Design the driven gear of a single-stage reduction, about 3.8 to 1, between a 4 mm motor and the lead screw of a model-aircraft servo.

Measured forward from the screw's flange face, in mm:
- Screw: flange 2.0 across; beyond it a knurled seat of 1.0, 2.5 long. The gear must stay on it without a key.
- Pinion: PA6, 9 teeth, module 0.2, 20° pressure angle, profile shifted outward by 0.4 module, tip diameter 2.32. Full teeth from 0 to 1.75; axis 4.3 from the screw's.
- Circuit board: ends level with the flange face, its top 2.5 below the screw's axis. The teeth must run at least 0.3 in front of it.

Torque is 1.0 mN·m with the servo jammed; speed reaches up to 10,000 rpm. Light grease, damp air, 50,000 gears a year.

At 4.3 mm centres and module 0.2 the two gears share 43 teeth, so this one has 34 and the ratio is 3.78. I mould it in acetal, which keeps its size in damp air and runs well on a PA6 pinion.

The pinion's outward shift is matched by an inward shift of 0.4 module here, which keeps the centre distance standard. The gear is 7.04 mm across. Its teeth are 0.8 mm wide and carry 1.0 / 3.4 = 0.29 N.

A rear hub, 2.4 mm across and 0.4 mm long, seats on the flange and holds the teeth 0.4 mm in front of the board. A conical front hub lengthens the bore to 1.9 mm, for grip and to keep the wheel square. The bore is 0.99 mm, so the knurl does the holding and the plastic is stretched by only 1 %. Fillets of 0.25 mm join hubs and web, and a chamfer at the rear guides the gear onto its seat.

The part in CadQuery (millimetres):

```python
"""Gear. z = 0 is the rear face of the teeth."""

import math
import cadquery as cq

MODULE = 0.2
GEAR_TEETH = 34
LEAD_IN = 0.1
PRESSURE_ANGLE, SHIFT, BACKLASH = 20, 0.4, 0.04
GEAR_W, GEAR_BORE = 0.8, 0.99  # the knurl holds it, so the hub is stretched by only 1 %
BACK_HUB_D, BACK_HUB_L = 2.4, 0.4
HUB_D, HUB_TIP_D, HUB_L, HUB_R = 1.9, 1.5, 0.7, 0.25


def toothed(teeth, shift, addendum=1.0):
    """The outline of an involute spur gear, with round roots and a tooth on +x."""
    alpha = math.radians(PRESSURE_ANGLE)
    pitch_r = MODULE * teeth / 2
    base_r, tip_r, root_r = pitch_r * math.cos(alpha), pitch_r + MODULE * (addendum + shift), pitch_r - MODULE * (1.25 - shift)
    thickness = MODULE * (math.pi / 2 + 2 * shift * math.tan(alpha)) - BACKLASH / 2

    def flank(r, side, turn):
        roll = math.acos(min(base_r / r, 1))
        angle = turn + side * (thickness / (2 * pitch_r) + math.tan(alpha) - alpha - math.tan(roll) + roll)
        return r * math.cos(angle), r * math.sin(angle)

    step = 2 * math.pi / teeth
    radii = [base_r + (tip_r - base_r) * f for f in (0, 0.15, 0.4, 0.7, 1)]
    outline = cq.Workplane("XY").moveTo(*flank(base_r, -1, 0))
    for turn in (k * step for k in range(teeth)):
        tip = (tip_r * math.cos(turn), tip_r * math.sin(turn))
        root = (root_r * math.cos(turn + step / 2), root_r * math.sin(turn + step / 2))
        outline = (
            outline.spline([flank(r, -1, turn) for r in radii[1:]], includeCurrent=True)
            .threePointArc(tip, flank(tip_r, 1, turn))
            .spline([flank(r, 1, turn) for r in radii[-2::-1]], includeCurrent=True)
            .threePointArc(root, flank(base_r, -1, turn + step))
        )
    return outline.close()


back_hub = cq.Workplane("XY").circle(BACK_HUB_D / 2).extrude(-BACK_HUB_L)
hub = cq.Workplane(obj=cq.Solid.makeCone(HUB_D / 2, HUB_TIP_D / 2, HUB_L, cq.Vector(0, 0, GEAR_W)))
hub_roots = cq.selectors.BoxSelector(
    (-BACK_HUB_D, -BACK_HUB_D, -0.1), (BACK_HUB_D, BACK_HUB_D, GEAR_W + 0.1), boundingbox=True
)

result = (
    toothed(GEAR_TEETH, -SHIFT)
    .extrude(GEAR_W)
    .union(back_hub)
    .union(hub)
    .edges(hub_roots)
    .fillet(HUB_R)
    .faces("<Z")
    .workplane()
    .cskHole(GEAR_BORE, GEAR_BORE + 2 * LEAD_IN, 90)
)
```
